Design the impeller of a submerged centrifugal pump that should give about 60 L/min at 8 m head. The shaft turns clockwise seen from above at 2,800 rpm with up to 0.6 N m. Heights are from the shaft's shoulder, against which the impeller sits. Below it the shaft is 9.94 mm thick with a 1 mm flat for 11.5 mm, then threaded M8 for a washer and lock nut. The chamber's roof is 2 mm above the shoulder and its floor 14 mm below, with a 33 mm inlet on the axis. The side wall comes as near as 48.7 mm to the axis. The water is at 6 to 25 °C, with traces of ethanol; 5,000 pieces a year.

Head comes from tip speed. A diameter of 92 mm gives 13.5 m/s and still clears the nearest wall by 2.7 mm.

Six vanes, curved back from the turn, hang from a 3 mm disc and are open toward the inlet. A second disc would close the passages and need a welded joint. Without it the piece leaves a two-part tool, and the running gap under the vanes does the sealing. At 10 mm high they stop 1 mm above the floor. They start at the edge of the 33 mm inlet and are 2.6 mm thick at the root, with 1° of draft.

PP with 30% glass keeps its shape better than plain PP at that gap and moulds in one shot. The hub is 12 mm high, so the nut clamps it past the end of the 11.5 mm seat. Its D-shaped bore tapers from 10.23 mm at the bottom to 10.0 mm at the shoulder, where it centres the impeller. Head and flow remain to be tested.

CAD program (CadQuery, mm):

```python
"""Impeller."""

import math
import cadquery as cq

WALL, DRAFT, SEAT_DRAFT = 3, 1, 0.55
MOTOR_SHAFT = 10
FLAT = 1
HUB_H = 12
IMPELLER_D = 92
VANES = 6
VANE_H = 10
VANE_T = 2.6
EYE_D = 33


def tan(degrees):
    return math.tan(math.radians(degrees))


def polar(radius, degrees):
    return radius * math.cos(math.radians(degrees)), radius * math.sin(math.radians(degrees))


# curved back from the way it turns
path = [cq.Vector(*polar(EYE_D / 2, 0)), cq.Vector(*polar(31, 45)), cq.Vector(*polar(IMPELLER_D / 2 - 1.5, 80))]
arc = cq.Edge.makeThreePointArc(*path)
centre, radius = arc.arcCenter(), arc.radius()


def vane_outline(z, thickness):
    """An arc slot along the vane's path, with round ends."""
    r = thickness / 2
    inner, outer = [
        [(centre + (p - centre) * ((radius + side) / radius)).toTuple()[:2] for p in path] for side in (-r, r)
    ]
    root = (path[0] - arc.tangentAt(0) * r).toTuple()[:2]
    tip = (path[2] + arc.tangentAt(1) * r).toTuple()[:2]
    return (
        cq.Workplane("XY", origin=(0, 0, z))
        .moveTo(*inner[0])
        .threePointArc(inner[1], inner[2])
        .threePointArc(tip, outer[2])
        .threePointArc(outer[1], outer[0])
        .threePointArc(root, inner[0])
        .close()
        .val()
    )


vane = cq.Workplane(
    obj=cq.Solid.makeLoft(
        [vane_outline(-WALL, VANE_T), vane_outline(-WALL - VANE_H, VANE_T - 2 * VANE_H * tan(DRAFT))],
        True,
    )
)

# A circle with a flat toward +x.
seat_r = (MOTOR_SHAFT + 0.23) / 2
flat_x = seat_r - FLAT
flat_y = math.sqrt(seat_r**2 - flat_x**2)
seat = (
    cq.Workplane("XY", origin=(0, 0, -HUB_H))
    .moveTo(flat_x, -flat_y)
    .lineTo(flat_x, flat_y)
    .threePointArc((-seat_r, 0), (flat_x, -flat_y))
    .close()
    .extrude(HUB_H, taper=SEAT_DRAFT)
)

hub_r = (MOTOR_SHAFT + 7) / 2
hub = (
    cq.Workplane("XZ")
    .polyline([(0, 0), (hub_r, 0), (hub_r - HUB_H * tan(DRAFT), -HUB_H), (0, -HUB_H)])
    .close()
    .revolve()
)

impeller = cq.Workplane("XY").circle(IMPELLER_D / 2).extrude(-WALL).union(hub)
for i in range(VANES):
    impeller = impeller.union(vane.rotate((0, 0, 0), (0, 0, 1), i * 360 / VANES))
impeller = impeller.cut(seat)

result = impeller
```
